A plastic roller on a robot's elbow carries a moving hose, which presses on it with up to about 200 N, in clay dust and splashing water. The roller has a bore of 20.2 mm, 46 mm long, that opens on its outer side into a recess of 30 mm, 6 mm deep; it must turn freely on this axle without grease or care. The axle stands on the flat face of a steel bracket that has an M8 thread, nothing may stick out of the roller's recess except the head of a screw, and 1,500 are needed a year.

With water about and no grease, the running surface must not rust, and paint would wear off. Stainless steel 303 answers that, and it turns and drills easily.

The axle is a 20 mm sleeve, which gives the roller 0.2 mm of play. A 9 mm hole runs through it for an M8 screw, which pins the sleeve to the bracket. The sleeve stands still, and the plastic does the turning.

A head of 26 mm, 4 mm thick, keeps the roller on and lies inside the 30 mm recess. The sleeve below it is 47.3 mm long, 1.3 mm more than the roller's bore, so tightening the screw can't clamp the roller.

Strength hardly matters. With 200 N about 25 mm from the bracket, the hollow section sees some 7 MPa.

The model, in build123d:

```python
"""Roller axle."""

import math
from collections import namedtuple
from build123d import *

Turned = namedtuple("Turned", "start outside inside tapers", defaults=((), ()))


def polar(radius, angle, centre=(0, 0)):
    return (centre[0] + radius * math.cos(math.radians(angle)), centre[1] + radius * math.sin(math.radians(angle)))


LEAD = 0.5
CLEAR = {3: 3.4, 4: 4.5, 5: 5.5, 6: 6.6, 8: 9, 10: 11, 12: 13.5, 16: 17.5, 20: 22, 24: 26}
ROLLER_AXLE = Turned(0, ((20, 47.3), (26, 51.3)), ((CLEAR[8], 51.3),))


def point(axis, level, at=(0, 0)):
    xyz = list(at[:2])
    xyz.insert("XYZ".index(axis), level)
    return Vector(*xyz)


def spot(way, level, at=(0, 0)):
    """The plane at a level, whose normal points that way."""
    return Plane(point(way[1], level, at), x_dir=(0, 1, 0) if way[1] == "X" else (1, 0, 0), z_dir=point(way[1], int(way[0] + "1")))


def around(circles):
    """A sketch that runs anticlockwise round circles (u, v, radius) on their common tangents; a negative radius is a hollow."""
    runs = []
    for (u0, v0, r0), (u1, v1, r1) in zip(circles, [*circles[1:], circles[0]]):
        out = math.degrees(math.atan2(v1 - v0, u1 - u0) - math.acos((r0 - r1) / math.hypot(u1 - u0, v1 - v0)))
        runs.append((polar(r0, out, (u0, v0)), polar(r1, out, (u1, v1)), polar(1, out + 90)))
    with BuildSketch() as sketch:
        with BuildLine():
            for (start, end, way), (onward, _, _) in zip(runs, [*runs[1:], runs[0]]):
                Line(start, end)
                if math.dist(end, onward) > 1e-6:
                    TangentArc(end, onward, tangent=way)
        make_face()
    return sketch.sketch


def outline(corners):
    """A sketch through corners (u, v), or (u, v, radius) where they are rounded."""
    if sum(a[0] * b[1] - a[1] * b[0] for a, b in zip(corners, [*corners[1:], corners[0]])) < 0:
        corners = corners[::-1]
    circles = []
    for before, (u, v, *radius), after in zip([corners[-1], *corners], corners, [*corners[1:], corners[0]]):
        into = math.atan2(v - before[1], u - before[0])
        turn = math.remainder(math.atan2(after[1] - v, after[0] - u) - into, math.tau)
        r = math.copysign(sum(radius), turn)
        if abs(turn) > 1e-9:
            circles.append((*polar(r / math.cos(turn / 2), math.degrees(into + turn / 2) + 90, (u, v)), r))
    return around(circles)


def spun(axis, profile, at=(0, 0)):
    """A profile of corners (radius, level) revolved about an axis."""
    with BuildPart() as part:
        revolve(Plane.XZ * outline(profile), Axis.Z)
    return spot("+" + axis, 0, at) * part.part


def stepped(start, steps, side, chamfer=LEAD):
    """The corners (radius, z) along the outside (side 1) or the inside (-1) of a turned piece, with its edges chamfered."""
    corners, radii = [], [-side * math.inf, *(d / 2 for d, _ in steps), -side * math.inf]
    for k, (d, end) in enumerate(steps):
        r = d / 2
        first, last = (chamfer * (r > 6 and side * (r - other) > 1.5 * chamfer) for other in (radii[k], radii[k + 2]))
        corners += [(r - side * first, start), (r, start + first)][not first:] + [(r, end - last), (r - side * last, end)][not last:]
        start = end
    return corners


def turned(shape):
    inside = shape.inside or ((0, shape.outside[-1][1]),)
    return spun("Z", stepped(shape.start, shape.outside, 1) + stepped(shape.start, inside, -1)[::-1])


with BuildPart() as part:
    add(turned(ROLLER_AXLE))

result = part.part
```
